A toy figure of about 24 g rolls sideways on four small wheels hidden in its boots. All four are to be alike: 1.2 million a year.

- Datum: the axle's centre, 3.6 mm above the table.
- Axle: steel, 1.5 mm across and 18.2 mm long, turning in the boot and free to slide endways until something meets a slot's wall. Its last 1.4 mm at each end is knurled, and the wheel must hold there without glue.
- Slot in the boot: 2.0 mm wide at the sole and 1.76 mm at the roof, its roof 3.9 mm above the axle and its end wall 4 mm from it.
- Load: under 0.3 N from the toy's weight, and about 0.8 N sideways if a child holds the leg.
- Motion: 18.5 mm out and back in 4 s, on wood, laminate or cloth.
- The wheel must not rub the boot's slot.

The axle height fixes the diameter at 7.2 mm. At such loads and speeds ABS is ample, and the piece is small enough to mould as a plain disc without web or rim.

It is 1.1 mm thick, and is pressed on until the axle stands 0.15 mm out of it; a recess of that depth in the press's punch sets this. On each side it leaves 0.45 mm to the boot at the sole, but only 0.34 mm near the wheel's top, where the slot is narrower. The tread's edges are rounded by 0.4 mm.

A wheel of 1.4 mm, the knurl's full length, would end flush with the axle, and its side would rub the slot once the axle had slid 0.19 mm endways. With 1.1 mm the axle's end meets the boot first, after 0.24 mm, and the wheels stay 0.1 mm clear.

The bore is 1.48 mm, 0.02 under the axle, and the knurl bites into it. A 0.2 mm lead-in starts the axle straight. It faces the middle of the axle, so the 0.9 mm of bore that grips lies 0.15 to 1.05 mm from the axle's end, all on the knurl.

A gate on the tread would make the wheel bump. A scar on the flat side could be higher than the 0.1 mm of room that is left there when the axle has slid. So the gate lies in a well 0.5 mm deep and 1.4 mm across in one side, about 2 mm from the centre, where there is solid plastic all round and 0.6 mm under it.

The part in CadQuery (millimetres):

```python
"""Wheel."""

import cadquery as cq

KNURLED = 0.02
WELL_D = 1.4
WELL_DRAFT = 10.0
FACE_WELL = 0.5
WHEEL_D = 7.2
WHEEL_T = 1.1  # the axle stands 0.15 out of the wheel, and so meets the boot first
WHEEL_GATE = (1.0, -1.8)
SHAFT_D = 1.5


def hole(d, mouth, floor, lead):
    """A hole with a lead-in at its mouth."""
    return (
        cq.Workplane("XZ")
        .polyline([(0, mouth), (d / 2 + lead * 0.6, mouth), (d / 2, mouth - lead), (d / 2, floor), (0, floor)])
        .close()
        .revolve(360, (0, 0), (0, 1))
    )


def well(at, face, depth, d=WELL_D):
    """A gate lies on its floor, so that the scar stays clear of what runs past the face."""
    return cq.Workplane("XY", origin=(*at, face)).circle(d / 2).extrude(depth, taper=WELL_DRAFT)


def make_wheel():
    return (
        cq.Workplane("XY")
        .circle(WHEEL_D / 2)
        .extrude(WHEEL_T / 2, both=True)
        .edges("%CIRCLE")
        .fillet(0.4)
        .cut(hole(SHAFT_D - KNURLED, WHEEL_T / 2, -WHEEL_T / 2, 0.2))
        .cut(well(WHEEL_GATE, -WHEEL_T / 2, FACE_WELL))
    )


result = make_wheel()
```
